A drone's electronics bay has a perforated metal floor that must be closed from inside against spray, while the bay can still breathe. From the floor's centre (x across, y forward), slots 5 wide and 36 mm long in y stand at x = 0, ±18, ±36, ±84 and ±142, each at y = 0 and ±48. Rows of five 8 mm holes, 24 mm apart and centred on x = 0, lie at y = -116, -84, 84 and 140. Fixed to the bare metal are three 34 x 52 mm modules at (-112, ±30) and (112, 0), a 22 x 10 mm sensor at (54, -100), 6.5 mm posts at (±56, ±56) and a 6 mm bush at (-60, 0). Two 35 mm grommets sit at (-12, -144) and (50, -144). The yearly need is 100.

The liner only has to seal, so it is 0.5 mm self-adhesive PET film, cut by laser because the outline is full of windows and 100 a year wouldn't repay a die.

It is a cross: a bar 299 x 142 mm covers the slots, and a strip 114 x 274 mm covers the rows of holes. Both run 5 mm past the outermost openings, which gives the adhesive a land all round. The rear edge, at y = -125, stays 1.5 mm clear of the grommets.

Modules and sensor get windows with 1 mm to spare on each side, so they stick to metal and not to film. The sensor's window breaks through the strip's edge. Posts and antenna bush get 10 mm holes. A single 2 mm pinhole over the middle front hole lets pressure equalise.

CAD program (FreeCAD, mm):

```python
"""Floor liner. Laps every slot and hole of the floor. What stands on the plate has a window, and a pinhole lets the bay breathe."""

import FreeCAD as App
import Part
from FreeCAD import Vector

VENT_L, VENT_W, VENT_PITCH, VENT_ROWS = 36, 5, 48, (-142, -84, -36, -18, 0, 18, 36, 84, 142)
DRAIN_D, DRAIN_PITCH, DRAIN_ROWS = 8, 24, (-116, -84, 84, 140)
LINER_T, LINER_LAP, WEEP_D = 0.5, 5, 2  # the film that closes the floor's slots and holes from inside
WIRE_ANTENNA_AT = (-60, 0)
BOARD_HOLE_AT = 56
MODULE_AT = 112
MODULE_L = 52
MODULE_W = 34
POWER_MODULE, RECEIVER, PUMP_DRIVER = (-MODULE_AT, 30), (-MODULE_AT, -30), (MODULE_AT, 0)
SENSOR_AT = (54, -100)
SENSOR_W = 22
SENSOR_T = 10
SIDES = (-1, 1)
CORNERS = [(sx, sy) for sx in SIDES for sy in SIDES]
BOARD_HOLES = [(sx * BOARD_HOLE_AT, sy * BOARD_HOLE_AT) for sx, sy in CORNERS]


def plate(at, width, length):
    return Part.makeBox(width, length, LINER_T, Vector(at[0] - width / 2, at[1] - length / 2, 0))


def round_corners(shape, radius):
    upright = [e for e in shape.Edges if e.BoundBox.ZLength > LINER_T / 2]
    return shape.makeFillet(radius, upright)


def window(at, width, length, radius):
    return round_corners(plate(at, width, length), radius)


def hole(at, radius):
    return Part.makeCylinder(radius, LINER_T, Vector(at[0], at[1], 0))


front, rear = DRAIN_ROWS[-1] + DRAIN_D / 2 + LINER_LAP, DRAIN_ROWS[0] - DRAIN_D / 2 - LINER_LAP
film = plate((0, 0), 2 * (VENT_ROWS[-1] + LINER_LAP) + VENT_W, 2 * (VENT_PITCH + LINER_LAP) + VENT_L)
film = film.fuse(plate((0, (front + rear) / 2), 4 * DRAIN_PITCH + DRAIN_D + 2 * LINER_LAP, front - rear))
film = round_corners(film.removeSplitter(), LINER_LAP)

openings = [window(at, MODULE_W + 2, MODULE_L + 2, 2) for at in (POWER_MODULE, RECEIVER, PUMP_DRIVER)]
openings.append(window(SENSOR_AT, SENSOR_W + 2, SENSOR_T + 2, 1))
openings += [hole(at, LINER_LAP) for at in (*BOARD_HOLES, WIRE_ANTENNA_AT)]
openings.append(hole((0, DRAIN_ROWS[-1]), WEEP_D / 2))

result = film.cut(openings)
Part.show(result)
```
